- Frame of a steady rest for a wood lathe: it surrounds the turning work and carries three support arms.
- Datum: the spindle axis and the frame's front face.
- It is welded on a steel base whose top lies 244 mm below the axis. The base reaches 125 mm to each side. Its ends are 46 mm wide, from 4 mm in front of the face to 42 mm behind.
- Each arm has a bracket on the front face, with a foot from radius 258 to 290 mm. Two M10 screws hold it from behind, at radius 276 and 20 degrees apart. Their washers are 16.6 mm across.
- Brackets must move round in steps of 15 degrees or finer.
- Work of up to 420 mm passes through.
- Load: 500 N radially on any arm, 33 mm in front of the face. Fore-and-aft stiffness matters most.
- 500 a year, for a damp workshop.

Rolled steel angle suits this volume: it needs no die and wastes little metal. I take S235, 31.75 x 6.35 mm, with one leg outward as a flange for the brackets. The other leg forms a band 31.75 deep. Its second moment against fore-and-aft bending is 31,900 mm⁴; a flat ring with the same metal has 3,950. That counts bending alone. An arm's load in front of the face also twists the ring, and there the angle is the weaker: its torsion constant is about 4,900 mm⁴, the flat ring's 12,200. With 500 N on the top arm, either ring would lean by about half a degree, so the angle's gain in stiffness is far less than eightfold.

The inside radius is 258 mm, so the flange matches the brackets' feet. Holes of 11 mm are drilled after rolling, every 10 degrees, so the two screws always span two pitches. There are 29, because the next one at either end would break into the cut. The screws' washers clear the band by 3.3 mm; the angle's root radius, which is not drawn, may need spot-facing there.

The ends are milled level at 244 mm below the axis to stand on the base. Their thin tips are cut blunt, 90 mm from the middle. Powder coat follows welding.

The model, in FreeCAD:

```python
"""Ring. The face lies on z = 0, the band behind it; the ends are cut level to stand on the base."""

import math

import FreeCAD as App
import Part
from FreeCAD import Vector

CENTRE_HEIGHT = 254  # spindle axis over the ways of a 20 in lathe
RING_R, RING_LEG, RING_WALL = 258, 31.75, 6.35
RING_NOSE = 90  # from the middle to the blunt tip of each end, under the weld
HOLE_R, HOLE_D, HOLE_STEP, HOLE_COUNT = 276, 11, 10, 29
HOLE_ANGLES = [90 + HOLE_STEP * (k - HOLE_COUNT // 2) for k in range(HOLE_COUNT)]
BASE_T = 10
RING_CUT = CENTRE_HEIGHT - BASE_T  # the ring's ends, under the axis

below = Part.makeBox(
    2 * RING_R, RING_R, RING_LEG, Vector(-RING_R, -RING_CUT - RING_R, -RING_LEG)
)
nose = Part.makeBox(
    2 * RING_NOSE, RING_LEG, RING_LEG, Vector(-RING_NOSE, -RING_CUT - RING_LEG / 2, -RING_LEG)
)

# The section is drawn at the bottom, where the ring is cut open
section = [
    (RING_R, 0),
    (RING_R + RING_LEG, 0),
    (RING_R + RING_LEG, -RING_WALL),
    (RING_R + RING_WALL, -RING_WALL),
    (RING_R + RING_WALL, -RING_LEG),
    (RING_R, -RING_LEG),
    (RING_R, 0),
]
profile = Part.Face(Part.makePolygon([Vector(0, -r, z) for r, z in section]))
ring = profile.revolve(Vector(0, 0, 0), Vector(0, 0, 1), 360)
ring = ring.cut(below).cut(nose)

holes = [
    Part.makeCylinder(
        HOLE_D / 2,
        2 * RING_LEG,
        Vector(
            HOLE_R * math.cos(math.radians(angle)),
            HOLE_R * math.sin(math.radians(angle)),
            -RING_LEG,
        ),
    )
    for angle in HOLE_ANGLES
]
ring = ring.cut(holes)

result = ring
Part.show(result)
```
